Two fingers of a prosthetic hand share one pull. When one meets an object first, the other must go on closing. A small bar between them does the sharing; there are two in each hand, so 300 a year.

Measured from the bar's centre:
- It swings 18 degrees each way on a 2 mm pin, inside a slit 1.8 mm wide. The slit is cut in a prong 4.8 mm wide, and its floor lies 3.45 mm behind the pin's centre.
- Each finger's link hangs on its own 2 mm pin, square to the bar, 5.4 to 8.0 mm out to the side. These side distances stay fixed while the bar swings.
- The links also rock up to 9.4 degrees, tilting their pins lengthwise of the hand.
- The same bar must serve both finger pairs, either way round.
- Worst pull: 390 N on the centre pin, with up to 233 N from one link.

The slit limits the thickness, so I take 1.52 mm hard 301 strip, laser-cut, with the pivot drilled in a jig and the edges tumbled. It needs no hardening.

The links' pins keep their side distance while the bar swings, so they must slide along it: 8.0 / cos 18° = 8.4 mm. The slots therefore run from 5.1 to 8.5 mm between centres. They are the same on both sides, so one bar fits both pairs.

A slot that just fitted would bind when a link rocks. At 2.35 mm wide it lets a 2 mm pin tilt 11.5 degrees through this thickness.

The bar is 5 mm wide, about all that the slit's depth allows: at full swing its edge reaches 2.5 / cos 18° + 2.4 × tan 18° = 3.41 mm back. That leaves 1.3 mm beside each slot. Taken as a built-in beam 5.75 mm long, that strip sees up to 450 MPa under 233 N. Soft aluminium would yield; hard 301 stands about twice as much. The ends are round, 22 mm overall.

The model, in FreeCAD:

```python
"""Balance bar. The origin lies on the pivot's axis, in one flat face; Y runs along the bar."""

import FreeCAD as App
import Part
from FreeCAD import Vector

PIN = 2
SNUG = 0.05  # play of the centre pin in its hole; more would let a loaded fist sag
ROCKING = 0.35  # play of the links' pins across their slots, where they also rock
BALANCE_THICK = 1.52
BALANCE_WIDTH = 5
BALANCE_SLOT = (5.1, 8.5)


def slot(y1, y2, width):
    """A slot along Y, its ends centred on y1 and y2, as thick as the bar."""
    r = width / 2
    wire = Part.Wire([
        Part.LineSegment(Vector(r, y1, 0), Vector(r, y2, 0)).toShape(),
        Part.Arc(Vector(r, y2, 0), Vector(0, y2 + r, 0), Vector(-r, y2, 0)).toShape(),
        Part.LineSegment(Vector(-r, y2, 0), Vector(-r, y1, 0)).toShape(),
        Part.Arc(Vector(-r, y1, 0), Vector(0, y1 - r, 0), Vector(r, y1, 0)).toShape(),
    ])
    return Part.Face(wire).extrude(Vector(0, 0, BALANCE_THICK))


bar = slot(-BALANCE_SLOT[1], BALANCE_SLOT[1], BALANCE_WIDTH)
bar = bar.cut([
    slot(BALANCE_SLOT[0], BALANCE_SLOT[1], PIN + ROCKING),
    slot(-BALANCE_SLOT[1], -BALANCE_SLOT[0], PIN + ROCKING),
    Part.makeCylinder((PIN + SNUG) / 2, BALANCE_THICK),
])

result = bar
Part.show(result)
```
